Folding arm that carries one front motor of a toy quadcopter; 200,000 a year, left and right together. Datum: the fold's upright axis, heights from the floor.
- Hinge: a 3.3 mm post, widening upward by 0.5 degrees a side, between a boss at z 17.9 and a ring at z 24.3.
- Fold: 132 degrees, rearward on either side. The hull's stops lie 3.1 mm from the arm's centreline.
- Detent: a sprung upright wedge, 0.8 mm nose, 42 degree flanks, opposite the open arm. Unbent, its tip is 4.45 mm from the axis; it yields 1 mm.
- Motor: 7 x 16 mm can, top at z 30, 22 mm from the axis, inserted from below. It needs cooling air. Two 0.5 mm leads run from its underside to the hinge's.
- Foot: plugs in below z 8, with two opposed hooks, 1.8 mm wide, that catch at z 12.5, square to the arm. It may be pushed up with 10 N.
- Guard: an upright 1.3 mm pin, 6.2 mm beyond the motor's axis.

One shape can serve both sides if the hinge end is symmetrical, which saves a mould. The eye's rim, 5.4 mm in radius, therefore has three notches: one opposite the arm for open, and one 132 degrees to either side of it for folded. They are 0.6 mm deep with 45 degree flanks and a sharper root than the wedge's nose, so the wedge seats on both flanks without play.

I mould it in ABS, which is stiff and stands a warm motor. The beam is a channel open downward, 6.2 mm wide and deep with walls of about 1 mm; the leads lie inside. With 10 N on the foot it sees about 210 N mm / 16 mm³ = 13 MPa.

The pod's bore tapers toward a 7.05 mm seat, 3 mm long. Four ribs grip the can 0.1 mm tight, and claws over its top stop it. The slots between the claws let them spring. Two side windows, 2.4 x 8.2 mm, admit air and catch the foot's hooks. A rounded lug takes the guard's pin in a 1.4 mm hole.

The part in CadQuery (millimetres):

```python
"""Front arm."""

import math
import cadquery as cq

WALL = 1
DRAFT = 1.5
RIB_DRAFT = 0.5
PLAY = 0.1
FIT = 0.2
ARM_LENGTH = 22
FOLD = 132  # folded, the arms lie along the hull
POST_D = 3.3
POST_Z0 = 17.2
DETENT_R = 0.8
DETENT_DEPTH = 0.45
NOTCH_FLANK = 45
ARM_W, ARM_Z0, ARM_Z1, ARM_SPLIT_Z, ARM_EDGE, ARM_RIB_W, ARM_RIB_H, ARM_RIB_GAP = 6.2, 18, 24.2, 22.8, 0.6, 2.4, 0.4, 1.2
EYE_R, CHANNEL_X0, CHANNEL_R = 5.4, 2.7, 1.2
POD_R, POD_FOOT_R, POD_Z0, POD_Z1, POD_CROWN_R, CLAW_R = 5.1, 4.65, 8, 31, 2, 2.7
CLAW_SLOT_W, CLAW_SLOT_Z, SIDE_SLOT_W, SIDE_SLOT_Z = 1.9, 26.5, 2.4, (12.3, 20.5)
LUG_W, LUG_REACH, LUG_Z, LUG_HOLE_D, LUG_EDGE_R, POD_BLEND = 3.6, 8, (19.5, 24.8), 1.4, 0.6, 1.5
MOTOR_D = 7
MOTOR_Z1 = 30
SEAT_D, SEAT_L, SEAT_RIB_W, SEAT_RIB_L, SEAT_RIB_GRIP = 7.05, 3, 1, 5.5, 0.1
LEAD_IN = 0.3


def tan(degrees):
    return math.tan(math.radians(degrees))


def drafted(sketch, z0, z1, angle=DRAFT):
    """The sketch at height z0, drawn up or down to z1 and narrowing on its way."""
    return cq.Workplane("XY", origin=(0, 0, z0)).placeSketch(sketch).extrude(z1 - z0, taper=angle)


def oblong(x0, x1, y0, y1, radius=0):
    plan = cq.Sketch().push([((x0 + x1) / 2, (y0 + y1) / 2)]).rect(x1 - x0, y1 - y0).reset()
    if radius:
        plan = plan.vertices().fillet(radius).reset()
    return plan


def wedge(radius, flank, depth):
    """A nose of this radius at the origin, whose flanks open toward +x at that angle to it."""
    apex = radius - radius / math.sin(math.radians(flank))
    half = (depth - apex) * tan(flank)
    x = radius - radius * math.sin(math.radians(flank))
    y = radius * math.cos(math.radians(flank))
    return (
        cq.Workplane("XY", origin=(0, 0, ARM_SPLIT_Z - 1))
        .moveTo(depth, -half)
        .lineTo(x, -y)
        .threePointArc((0, 0), (x, y))
        .lineTo(depth, half)
        .close()
        .extrude(ARM_Z1 - ARM_SPLIT_Z + 2)
    )


def turned(*points):
    """A profile of (radius, z) revolved about z."""
    return cq.Workplane("XZ").polyline(points).close().revolve(360, (0, 0, 0), (0, 1, 0))


def beam_outline(z, inset):
    """The beam's outline at height z, from round the post to the blends into the pod."""
    half = ARM_W / 2 - inset
    radius = POD_BLEND + inset
    blend_y = ARM_W / 2 + POD_BLEND
    reach = POD_R - 0.3 + POD_BLEND
    blend_x = ARM_LENGTH - math.sqrt(reach**2 - blend_y**2)
    start, end = -math.pi / 2, -math.asin(blend_y / reach)
    (x0, y0), (x1, y1), (x2, y2) = [
        (blend_x + radius * math.cos(a), blend_y + radius * math.sin(a))
        for a in (start, (start + end) / 2, end)
    ]
    return (
        cq.Workplane("XY", origin=(0, 0, z))
        .moveTo(0, -half)
        .lineTo(x0, -y0)
        .threePointArc((x1, -y1), (x2, -y2))
        .lineTo(x2, y2)
        .threePointArc((x1, y1), (x0, y0))
        .lineTo(0, half)
        .threePointArc((-half, 0), (0, -half))
        .close()
        .val()
    )


SEAT_R = SEAT_D / 2
MOUTH_R = SEAT_R + (MOTOR_Z1 - SEAT_L - POD_Z0) * tan(RIB_DRAFT)
CHANNEL_HALF = ARM_W / 2 - WALL + (ARM_Z0 - POD_Z0 - (ARM_SPLIT_Z - ARM_Z0)) * tan(1)  # at the pod's foot


def pod_bore():
    """A tapered way up to the motor's seat; a straight rib behind each springy claw grips the can."""
    grip_r, rib_z0 = (MOTOR_D - SEAT_RIB_GRIP) / 2, MOTOR_Z1 - SEAT_RIB_L
    ring = turned((MOUTH_R + 1, rib_z0 - 1.5), (MOUTH_R, rib_z0 - 1.5), (grip_r, rib_z0), (grip_r, MOTOR_Z1), (MOUTH_R + 1, MOTOR_Z1))
    cross = (
        cq.Workplane("XY").rect(4 * POD_R, SEAT_RIB_W).extrude(POD_Z1)
        .union(cq.Workplane("XY").rect(SEAT_RIB_W, 4 * POD_R).extrude(POD_Z1))
    )
    bore = turned((0, POD_Z0), (MOUTH_R + LEAD_IN, POD_Z0), (MOUTH_R, POD_Z0 + LEAD_IN), (SEAT_R, MOTOR_Z1 - SEAT_L), (SEAT_R, MOTOR_Z1), (0, MOTOR_Z1))
    return bore.cut(ring.intersect(cross))


def side_slots(reach=2 * POD_R):
    """The windows in the pod's sides; the foot cap's hooks catch on their sills."""
    z0, z1 = SIDE_SLOT_Z
    return cq.Workplane("XY", origin=(0, 0, z0)).rect(SIDE_SLOT_W, 2 * reach).extrude(z1 - z0)


beam_top = ARM_Z1 - ARM_RIB_H
crown_r = POD_R - (POD_Z1 - ARM_SPLIT_Z) * tan(1)

# takes a propeller guard
lug_plan = oblong(0, LUG_REACH, -LUG_W / 2, LUG_W / 2, LUG_W / 3)
lug = (
    drafted(lug_plan, ARM_SPLIT_Z, LUG_Z[0])
    .union(drafted(lug_plan, ARM_SPLIT_Z, LUG_Z[1]))
    .faces("<Z or >Z")
    .edges()
    .fillet(LUG_EDGE_R)
)

socket = turned((0, LUG_Z[0]), (LUG_HOLE_D / 2 + 0.05, LUG_Z[0]), (LUG_HOLE_D / 2, ARM_SPLIT_Z), (LUG_HOLE_D / 2 + 0.05, LUG_Z[1]), (0, LUG_Z[1]))
pod = (
    turned((0, POD_Z0), (POD_FOOT_R, POD_Z0), (POD_R, ARM_SPLIT_Z), (crown_r, POD_Z1), (0, POD_Z1))
    .faces(">Z")
    .edges()
    .fillet(POD_CROWN_R)
    .union(lug)
    .cut(socket.translate((LUG_REACH - LUG_W / 2, 0, 0)))
    .cut(cq.Workplane("XY", origin=(0, 0, MOTOR_Z1 - 1)).circle(CLAW_R).extrude(POD_Z1))
)
slot = drafted(oblong(0, 2 * POD_R, -CLAW_SLOT_W / 2 - PLAY, CLAW_SLOT_W / 2 + PLAY), POD_Z1 + 1, CLAW_SLOT_Z, 1)
for k in range(4):
    pod = pod.cut(slot.rotate((0, 0, 0), (0, 0, 1), 45 + 90 * k))

# the beam runs round the post at its full depth, and is blended into the pod
split = beam_outline(ARM_SPLIT_Z, 0)
lower = cq.Solid.makeLoft([beam_outline(ARM_Z0, (ARM_SPLIT_Z - ARM_Z0) * tan(1)), split], True)
upper = cq.Solid.makeLoft([split, beam_outline(beam_top, ARM_EDGE)], True)
beam = (
    cq.Workplane(obj=lower)
    .union(cq.Workplane(obj=upper))
    .union(drafted(oblong(0, ARM_LENGTH - POD_R - ARM_RIB_GAP, -ARM_RIB_W / 2 - ARM_RIB_H, ARM_RIB_W / 2 + ARM_RIB_H, ARM_RIB_W / 2), beam_top, ARM_Z1, 45))
)

bore_r, lean = (POST_D + FIT) / 2 + (ARM_Z0 - POST_Z0) * tan(RIB_DRAFT), (ARM_Z1 - ARM_Z0) * tan(RIB_DRAFT)  # the bore follows the post's taper
relief = DETENT_R / 2 * (1 / math.sin(math.radians(NOTCH_FLANK)) - 1)  # the notch's root is sharper than the tongue, which sits on both flanks
notch = wedge(DETENT_R / 2, NOTCH_FLANK, 2 * DETENT_DEPTH).translate((EYE_R - DETENT_DEPTH - relief, 0, 0))

# one notch holds the arm open on either side, and one on each side holds it folded
flange = cq.Workplane("XY", origin=(0, 0, ARM_SPLIT_Z)).circle(EYE_R).extrude(ARM_Z1 - ARM_SPLIT_Z)
for turn in (0, FOLD, -FOLD):
    flange = flange.cut(notch.rotate((0, 0, 0), (0, 0, 1), 180 + turn))

result = (
    beam.union(flange)
    .union(pod.translate((ARM_LENGTH, 0, 0)))
    .cut(drafted(oblong(CHANNEL_X0, ARM_LENGTH, -CHANNEL_HALF, CHANNEL_HALF, CHANNEL_R), POD_Z0, ARM_SPLIT_Z, 1))  # the leads' way, up the pod and along the arm
    .cut(turned((0, ARM_Z0), (bore_r, ARM_Z0), (bore_r + lean, ARM_Z1 - LEAD_IN), (bore_r + lean + LEAD_IN, ARM_Z1), (0, ARM_Z1)))
    .cut(pod_bore().translate((ARM_LENGTH, 0, 0)))
    .cut(side_slots().translate((ARM_LENGTH, 0, 0)))
)
```
